This part turns on a robot's waist and carries the arm's shoulder and a spring balancer. Datum: waist axis and base underside; X forward, Y left, Z up, in mm.

- Waist reducer: output disc 370 across at Z 181, 12 M16 on a 300 circle, in three groups of four: 14° apart within a group, the groups centred 60°, 180° and 300° from X. A cable pipe of 90 passes up the middle and needs a 110 x 12 seal.
- Shoulder axis: X 330, Z 500. Its reducer (pilot 284, flange 336, 16 M12 on 310) seats at Y −192. Opposite, at Y 243, a 60 stub with 4 M10 on 88 must be free to settle 0.5 sideways before it is clamped.
- Balancer axis: X −570, Z 610, on two 50 pins, each with 4 M8 on 72, at Y 243 and −250.
- A 50 stop pin hangs at X −305 from a face at Z 205, sunk 25 into it and held by an M16 screw.
- Cable clips: one M8 each at X 208, Y 260, Z 480 and at X 110, Y −302, Z 305, and a bracket on the floor at Z 220 with 2 M8 at X −85, Y ±18.
- Gauge pins of 8, which set the axes' zeros, enter from below at X −250, Y 150 and from the left at X 330, Z 595.

The balancer pulls 33 kN and the shoulder gives 12,250 N m. The arm swings between the sides, 50° back to 105° forward, and needs a rubber buffer (M12, 75 across, 25 high) at each end. With the arm upright, the faces that meet them lie 205 behind and 40 below the shoulder axis, looking down and 19° back, and 124 ahead and 150 above it, looking forward. Yearly need: 200.

The part has to hold two cross axes true to a vertical one, so I want a single stiff piece that can be bored in few set-ups. At 200 a year that is a sand casting in ductile iron, milled from below and from both sides. Four threads, two for the buffers and two for a cable bracket, face up between the cheeks and take one more clamping; the buffers' two are drilled at a slant.

A hollow hull with 16 mm walls sits over the waist. Two cheeks, 22 thick, rise from it to both axes. On the reducer's side the cheek grows into a round dish, 510 across, with a 42 mm wall that gives the 16 M12 screws their thread. The stub's bore is 61, so the stub can find the reducer's axis.

The balancer pins sit 47 deep in bosses. If one pin took all 33 kN, the bore would see 33,000 / (50 × 47) = 14 MPa on average, and several times that at its inner edge, since the load acts beyond the boss. A 26 mm rib under the shoulder carries both buffers, set 3° past the arm's range. Windows in the cheeks and hull let the cables through and leave out iron.

CAD program (build123d, mm):

```python
"""Turret. A hull with two cheeks, which carry the shoulder and the balancer."""

import math
from collections import namedtuple
from build123d import *

SHOULDER = (330, 500)  # forward and up from the middle of the base
LEAN_RANGE = (-50, 105)
OVERRUN = 3
TRUNNION = (-570, 610)


def polar(r, angle, about=(0, 0)):
    return (about[0] + r * math.cos(math.radians(angle)), about[1] + r * math.sin(math.radians(angle)))


DRAFT = 1.5
STOCK = 4
FACE_CUT = 8
LEAD_IN = 0.8
PILOT_PLAY = 0.03  # the middle of H7 in the reducers' large pilots
SLOPE = math.tan(math.radians(DRAFT))
PITCH = {3: 0.5, 4: 0.7, 5: 0.8, 6: 1, 8: 1.25, 10: 1.5, 12: 1.75, 16: 2, 20: 2.5, 24: 3, 36: 3}
TAP_DRILL = {3: 2.5, 4: 3.3, 5: 4.2, 6: 5, 8: 6.8, 10: 8.5, 12: 10.2, 16: 14, 20: 17.5, 24: 21, 36: 33}
CLEAR = {3: 3.4, 4: 4.5, 5: 5.5, 6: 6.6, 8: 9, 10: 11, 12: 13.5, 16: 17.5, 20: 22}
HEAD = {3: 5.5, 4: 7, 5: 8.5, 6: 10, 8: 13, 10: 16, 12: 18, 16: 24, 20: 30}  # ISO 4762
DRILL_POINT = 140
Seat = namedtuple("Seat", "name plane face bores holes cored", defaults=(0, (), (), 0))
Holes = namedtuple("Holes", "kind d depth points through sunk below", defaults=(((0, 0),), False, 0, 0))


def circle_of(count, pcd, start=0, about=(0, 0)):
    return [polar(pcd / 2, start + 360 * k / count, about) for k in range(count)]


def corners_of(w, h, about=(0, 0)):
    return [(about[0] + i * w / 2, about[1] + j * h / 2) for i, j in ((-1, -1), (1, -1), (1, 1), (-1, 1))]


def oblong(x0, y0, x1, y1, r=0):
    return [(x0, y0, r), (x1, y0, r), (x1, y1, r), (x0, y1, r)]


def far(y, at=(0, 0)):
    """A face that looks to -Y, about the point (x, z)."""
    return Plane((at[0], y, at[1]), (1, 0, 0), (0, -1, 0))


def near(y, at=(0, 0)):
    """A face that looks to +Y, about the point (x, z)."""
    return Plane((at[0], y, at[1]), (1, 0, 0), (0, 1, 0))


def top(z, at=(0, 0)):
    return Plane((*at, z), (1, 0, 0), (0, 0, 1))


def under(z, at=(0, 0)):
    return Plane((*at, z), (1, 0, 0), (0, 0, -1))


def front(x, at=(0, 0)):
    """A face that looks to +X, about the point (y, z)."""
    return Plane((x, *at), (0, 1, 0), (1, 0, 0))


def outline(corners, plane=Plane.XY):
    """A sketch through corners (x, y) or (x, y, radius)."""
    if sum(a[0] * b[1] - a[1] * b[0] for a, b in zip(corners, [*corners[1:], corners[0]])) < 0:
        corners = corners[::-1]
    points, turns = [Vector(c[0], c[1]) for c in corners], []
    for k, corner in enumerate(corners):
        p, r = points[k], corner[2] if len(corner) > 2 else 0
        a, b = (points[k - 1] - p).normalized(), (points[(k + 1) % len(points)] - p).normalized()
        half = math.radians(a.get_angle(b)) / 2
        turns.append((p + a * (r / math.tan(half)), p + (a + b).normalized() * (r / math.sin(half) - r), p + b * (r / math.tan(half))) if r else (p,))
    with BuildSketch(plane, mode=Mode.PRIVATE) as sketch:
        with BuildLine():
            for before, turn in zip(turns[-1:] + turns, turns):
                if (before[-1] - turn[0]).length > 1e-6:
                    Line(before[-1], turn[0])
                if len(turn) > 1:
                    ThreePointArc(*turn)
        make_face()
    return sketch.sketch


def discs(d, points=((0, 0),), plane=Plane.XY, bore=0):
    """A sketch of circles or rings."""
    with BuildSketch(plane, mode=Mode.PRIVATE) as sketch:
        with Locations(*points):
            Circle(d / 2)
            if bore:
                Circle(bore / 2, mode=Mode.SUBTRACT)
    return sketch.sketch


def turned(profile, plane=Plane.XY, mode=Mode.ADD):
    """Revolves the corners (radius, height) about the plane's normal."""
    revolve(outline(profile, Plane(plane.origin, plane.x_dir, -plane.y_dir)), Axis(plane.origin, plane.z_dir), mode=mode)


def boss(plane, d, depth, proud=STOCK, mode=Mode.ADD):
    """A drafted cast boss that stands proud of its machined face."""
    turned([(0, -depth), (d / 2 + 2 * SLOPE * (depth + proud), -depth), (d / 2, proud, 3), (0, proud)], plane, mode)


def slab(corners, y0, y1, edge=0):
    """A cast plate with the side view (x, z, radius): widest at y0, drafted toward y1, and rounded there."""
    plane, flip = (near(y0), -1) if y1 > y0 else (far(y0), 1)
    with BuildPart(mode=Mode.PRIVATE) as plate:
        extrude(outline([(x, flip * z, r) for x, z, r in corners], plane), abs(y1 - y0), taper=DRAFT)
        if edge:
            fillet(plate.faces().sort_by(Axis(plane.origin, plane.z_dir))[-1].edges(), edge)
    return plate.part


def evened(rows, count=15):
    """Rows at even steps, on curves that pass through the given ones and never overshoot them."""
    rates = [[(v - u) / (b[0] - a[0]) for u, v in zip(a, b)] for a, b in zip(rows, rows[1:])]
    slopes = [rates[0], *([2 * p * q / (p + q) if p * q > 0 else 0 for p, q in zip(a, b)] for a, b in zip(rates, rates[1:])), rates[-1]]
    out = []
    for i in range(count):
        s = rows[0][0] + (rows[-1][0] - rows[0][0]) * i / (count - 1)
        k = max(j for j in range(len(rows) - 1) if rows[j][0] <= s)
        h = rows[k + 1][0] - rows[k][0]
        t = (s - rows[k][0]) / h
        out.append([(1 + 2 * t) * (1 - t) ** 2 * a + t * (1 - t) ** 2 * h * p + t * t * (3 - 2 * t) * b + t * t * (t - 1) * h * q for a, b, p, q in zip(rows[k], rows[k + 1], slopes[k], slopes[k + 1])])
    return out


def sections(rows, along, wall=0):
    """Sketches for a loft along "X" or "Z" through rows (place, low, high, far y, near y, radius at low, radius at high), drafted from the parting at y = 0."""
    out = []
    for k, (s, low, high, y0, y1, r0, r1) in enumerate(even := evened(rows)):
        s += wall * (1 - 2 * k / (len(even) - 1))
        low, high, y0, y1, r0, r1 = low + wall, high - wall, y0 + wall, y1 - wall, max(r0 - wall, 6), max(r1 - wall, 6)
        corners = [(low, 0), (low - y0 * SLOPE, y0, r0), (high + y0 * SLOPE, y0, r1), (high, 0), (high - y1 * SLOPE, y1, r1), (low + y1 * SLOPE, y1, r0)]
        out.append(outline(corners, top(s) if along == "Z" else Plane((s, 0, 0), (0, 0, 1), (-1, 0, 0))).face())
    return out


def drilled(holes):
    """Diameter and full depth of the drill that opens these holes."""
    if holes.kind == "tap":
        return TAP_DRILL[holes.d], holes.depth + (0 if holes.through else 3 * PITCH[holes.d])
    if holes.kind == "ream":
        return holes.d - 0.3, holes.depth + (0 if holes.through else 2)
    return holes.d, holes.depth


def drill_point(d):
    return d / 2 / math.tan(math.radians(DRILL_POINT / 2))


def counterbore(d):
    return next(HEAD[m] for m in CLEAR if CLEAR[m] == d) // 1 + 2


def cutter(profile):
    with BuildPart(mode=Mode.PRIVATE) as room:
        turned(profile)
    return room.part


def machine(*seats):
    """Cuts the faces, the bores with their lead-ins, and the holes of these seats."""
    faces, bores, drillings = [], [], []
    for seat in seats:
        if seat.face:
            with BuildPart(mode=Mode.PRIVATE) as skim:
                extrude(outline(corners_of(*seat.face)) if isinstance(seat.face, tuple) else discs(seat.face), FACE_CUT)
            faces.append(seat.plane * skim.part)
        wall, mouth = [], 0
        for d, depth in seat.bores:
            wall += [(d / 2 + LEAD_IN, -mouth), (d / 2, -mouth - LEAD_IN), (d / 2, -depth)]
            mouth = depth
        if wall:
            bores.append(seat.plane * cutter([(0, 0), *wall, (0, -mouth)]))
        for holes in seat.holes:
            d, depth = drilled(holes)
            wall = [(counterbore(d) / 2, 0), (counterbore(d) / 2, -holes.sunk), (d / 2, -holes.sunk)] if holes.sunk else [(holes.d / 2, 0)]
            wall += [(holes.d / 2, -holes.depth)] + ([(d / 2, -holes.depth), (d / 2, -depth)] if depth > holes.depth else [])
            hole = cutter([(0, 0), *wall, (0, -depth - (0 if holes.through else drill_point(d)))])
            drillings += [seat.plane * Pos(x, y, -holes.below) * hole for x, y in holes.points]
    add(faces + bores + drillings, mode=Mode.SUBTRACT)


def mirrored(points):
    """The same places, seen from the mating face."""
    return [(x, -y) for x, y in points]


Reducer = namedtuple("Reducer", "carrier case flange length nose seat back bolts groups head_seat bore sun cranks pins ratio")
WAIST_RV = Reducer(370, 420, 480, 110, 10, 56, 96, (18, 450, 12), (4, 300, 14, 16), 92, 140, 136, 224, 36, 35.5)
MAIN_RV = Reducer(250, 284, 336, 115, 10, 62, 97, (16, 310, 12), (4, 200, 17, 16), 92, 60, 32, 128, 52, 159)
RECESS = 6  # how deep a carrier sits in what it turns


def case_bolts(rv):
    return circle_of(*rv.bolts[:2])


def carrier_bolts(rv):
    count, pcd, apart, _ = rv.groups
    return [polar(pcd / 2, middle + apart * (k - (count - 1) / 2)) for middle in (60, 180, 300) for k in range(count)]


def pad(name, plane, m=8, depth=16):
    return Seat(name, plane, holes=[Holes("tap", m, depth)])


def zero_hole(plane, depth, through=True):
    """With its axis at zero, a gauge pin of 8 joins this hole to its mate in the next link."""
    return Seat("mastering hole", plane, holes=[Holes("ream", 8, depth, through=through)])


def clamping(plane, points, depth):
    # Holes by which a casting is screwed to the machine's table; they stay as drains
    return Seat("clamping holes", plane, holes=[Holes("drill", 6.6, depth, points, True)])


NECK_H = 85
STOP_R = 305
STOP_PIN_D = 50
STOP_PIN_SUNK = 25
WAIST_FACE = NECK_H + WAIST_RV.back
WAIST_MARK = (-250, 150)
SHOULDER_MARK = 95
HULL = [(-410, 285, 385, -190, 190, 40, 40), (-350, 245, 405, -250, 245, 60, 60), (-230, 205, 430, -280, 275, 65, 110), (10, 186, 445, -295, 290, 65, 140),
        (240, 190, 420, -280, 275, 70, 110), (390, 212, 375, -250, 245, 65, 60), (455, 245, 345, -190, 190, 40, 40)]
HULL_WALL, FLOOR_D, FLOOR_TOP, SKIRT_D = 16, 430, 220, 620
CHEEK = [(380, 330, 10), (455, 500, 150), (405, 615, 110), (110, 675, 300), (-355, 748, 150), (-645, 655, 55), (-635, 545, 55), (-370, 385, 150), (-330, 330, 10)]
CHEEK_WINDOW = [(-70, 645, 20), (-340, 680, 20), (-342, 555, 20), (-75, 475, 20)]
PIN_WINDOW = oblong(60, 475, 165, 620, 40)
CABLE_WINDOW = [(70, 300, 30), (165, 285, 30), (240, 405, 30), (140, 430, 30)]
TROUGH = [(-800, 340, 10), (-300, 340, 20), (-270, 300, 20), (700, 300, 10), (700, 860, 10), (-800, 860, 10)]
NEAR_CHEEK, FAR_CHEEK, NEAR_SEAT, FAR_SEAT = (210, 232), (-215, -237), 243, -250
SHOULDER_FACE = -130
DISH_D, DISH_DEPTH, DISH_WALL = 510, 125, 42
STUB_D, TRUNNION_D = 60, 50
STUB_FLOAT = 1  # the stub finds the reducer's axis in its bearing, and is then clamped there
STUB_BOLTS, TRUNNION_BOLTS = circle_of(4, 88, 45), circle_of(4, 72, 45)
TURRET_CLIP, TURRET_CLIP_Y, HULL_CLIP, HULL_CLIP_Y = (208, 480), 260, (110, 305), -302
BRACKET_BOLTS = [(-85, -18), (-85, 18)]
TURRET_SEATS = [
    Seat("waist carrier seat", under(WAIST_FACE - RECESS), FLOOR_D + 12, [(WAIST_RV.carrier + PILOT_PLAY, RECESS), (110, RECESS + 12)], [Holes("tap", 16, 21, carrier_bolts(WAIST_RV), below=RECESS)], 98),
    Seat("shoulder reducer seat", far(SHOULDER_FACE - MAIN_RV.seat, SHOULDER), MAIN_RV.flange + 8, [(MAIN_RV.case + PILOT_PLAY, DISH_WALL + 1)], [Holes("tap", 12, DISH_WALL, case_bolts(MAIN_RV), True)], MAIN_RV.case - 12),
    Seat("far trunnion", far(FAR_SEAT, TRUNNION), 116, [(TRUNNION_D, 47)], [Holes("tap", 8, 18, TRUNNION_BOLTS)], 40),
    Seat("shoulder stub", near(NEAR_SEAT, SHOULDER), 156, [(STUB_D + STUB_FLOAT, 38)], [Holes("tap", 10, 23, STUB_BOLTS)], 50),
    Seat("near trunnion", near(NEAR_SEAT, TRUNNION), 116, [(TRUNNION_D, 47)], [Holes("tap", 8, 18, TRUNNION_BOLTS)], 40),
    pad("clip pad", near(TURRET_CLIP_Y, TURRET_CLIP)),
    pad("far clip pad", far(HULL_CLIP_Y, HULL_CLIP)),
    Seat("clip bracket", top(FLOOR_TOP), holes=[Holes("tap", 8, 15, BRACKET_BOLTS)]),
    Seat("stop pin", under(205, (-STOP_R, 0)), 92, [(STOP_PIN_D, STOP_PIN_SUNK)], [Holes("tap", 16, 25, through=True, below=STOP_PIN_SUNK)])]
SHOULDER_BUFFER = (75, 25, 12)
ARM_STOPS = [Plane((-205, 0, -40), (0, 1, 0), (-50, 0, -142)), front(124, (0, 150))]
BUFFER_SEATS = [pad("buffer pad", Plane(Pos(SHOULDER[0], 0, SHOULDER[1]) * Rot(0, lean + math.copysign(OVERRUN, lean), 0) * face.offset(SHOULDER_BUFFER[1]).reverse().location), 12, 28)
                for lean, face in zip(LEAN_RANGE, ARM_STOPS)]
BUFFER_RIB, BUFFER_RIB_T = [(200, 200, 0), (300, 207, 0), (390, 222, 0), (446, 256, 0), (446, 294, 0), (392, 312, 0), (335, 250, 30), (284, 296, 0), (232, 262, 0)], 26
TURRET_ZEROS = [zero_hole(under(WAIST_FACE + 20, WAIST_MARK), 40), zero_hole(near(NEAR_CHEEK[1], (SHOULDER[0], SHOULDER[1] + SHOULDER_MARK)), 22)]
REST_PADS, REST_Z = [(-337, 220), (-337, -225), (SHOULDER[0], -225)], 757  # it stands on these in the machine
CHEEK_HOLES = [(0, 650), (0, 490), (-420, 690), (-420, 490)]
TURRET_CLAMPS = [clamping(under(WAIST_FACE), corners_of(480, 200) + corners_of(580, 200), 70), clamping(far(FAR_CHEEK[1]), CHEEK_HOLES, 22), clamping(near(NEAR_CHEEK[1]), mirrored(CHEEK_HOLES), 22)]


def dish(plane, d, depth, flare, rim):
    """The round cheek that takes a main reducer, from its inner face outward."""
    floor, ring = DISH_WALL + STOCK, MAIN_RV.flange / 2 + 8
    turned([(0, 0), (d / 2 - flare, 0, 12), (d / 2, 48, 30), (d / 2 - 2, depth, rim / 2), (0, depth)], plane)
    turned([(0, -8), (ring - 6, -8), (ring - 8, 0), (MAIN_RV.case / 2 - 6, 0), (MAIN_RV.case / 2 - 4, floor), (ring + 19, floor, 4), (d / 2 - rim - 4, 60, 14), (d / 2 - rim, depth + 40), (0, depth + 40)], plane, Mode.SUBTRACT)


def turret_casting():
    with BuildPart() as turret:
        loft(sections(HULL, "X"))
        turned([(0, WAIST_FACE - RECESS - STOCK), (FLOOR_D / 2, WAIST_FACE - RECESS - STOCK), (FLOOR_D / 2 + 4, WAIST_FACE), (SKIRT_D / 2 - 40, 196, 40), (SKIRT_D / 2 - 46, 235), (0, 235)])
        for cheek in (NEAR_CHEEK, FAR_CHEEK):
            add(slab(CHEEK, *cheek, 8))
        loft(sections(HULL, "X", HULL_WALL), mode=Mode.SUBTRACT)
        extrude(outline(TROUGH, far(NEAR_CHEEK[0])), NEAR_CHEEK[0] - FAR_CHEEK[0], mode=Mode.SUBTRACT)
        turned([(0, WAIST_FACE), (FLOOR_D / 2 - 10, WAIST_FACE), (FLOOR_D / 2 - 35, FLOOR_TOP, 10), (0, FLOOR_TOP)])
        extrude(discs(TURRET_SEATS[0].cored, plane=under(FLOOR_TOP)), 60, mode=Mode.SUBTRACT)
        dish(TURRET_SEATS[1].plane.offset(-DISH_WALL), DISH_D, DISH_DEPTH, 60, 18)
        for seat in TURRET_SEATS[2:5]:
            boss(seat.plane, seat.face - 10, seat.bores[0][1] - 1)
            extrude(discs(seat.cored + 2, plane=seat.plane.offset(STOCK).reverse()), 52, taper=DRAFT, mode=Mode.SUBTRACT)
        for seat in TURRET_SEATS[5:7]:
            boss(seat.plane, 32, 34, 0)
        boss(TURRET_SEATS[-1].plane, 80, STOP_PIN_SUNK + 25)
        for side in (-1, 1):
            add(slab(BUFFER_RIB, 0, side * BUFFER_RIB_T / 2))
        for seat in BUFFER_SEATS:
            boss(seat.plane, SHOULDER_BUFFER[0], 16, 0)
        for x, y in REST_PADS:
            add(slab([(x - 48, REST_Z - 25, 0), (x + 48, REST_Z - 25, 0), (x + 14, REST_Z, 8), (x - 14, REST_Z, 8)], y - math.copysign(9, y), y + math.copysign(3, y)))
        for window in (CHEEK_WINDOW, PIN_WINDOW, CABLE_WINDOW):
            add(slab(window, 310, NEAR_CHEEK[0] + (20 if window is CABLE_WINDOW else -1)), mode=Mode.SUBTRACT)
        for window in (CHEEK_WINDOW, oblong(-50, 290, 60, 370, 35)):
            add(slab(window, -310, FAR_CHEEK[0] + 1), mode=Mode.SUBTRACT)
    return turret.part


with BuildPart() as turret:
    add(turret_casting())
    machine(*TURRET_CLAMPS, *TURRET_SEATS, *BUFFER_SEATS, *TURRET_ZEROS)

result = turret.part
```
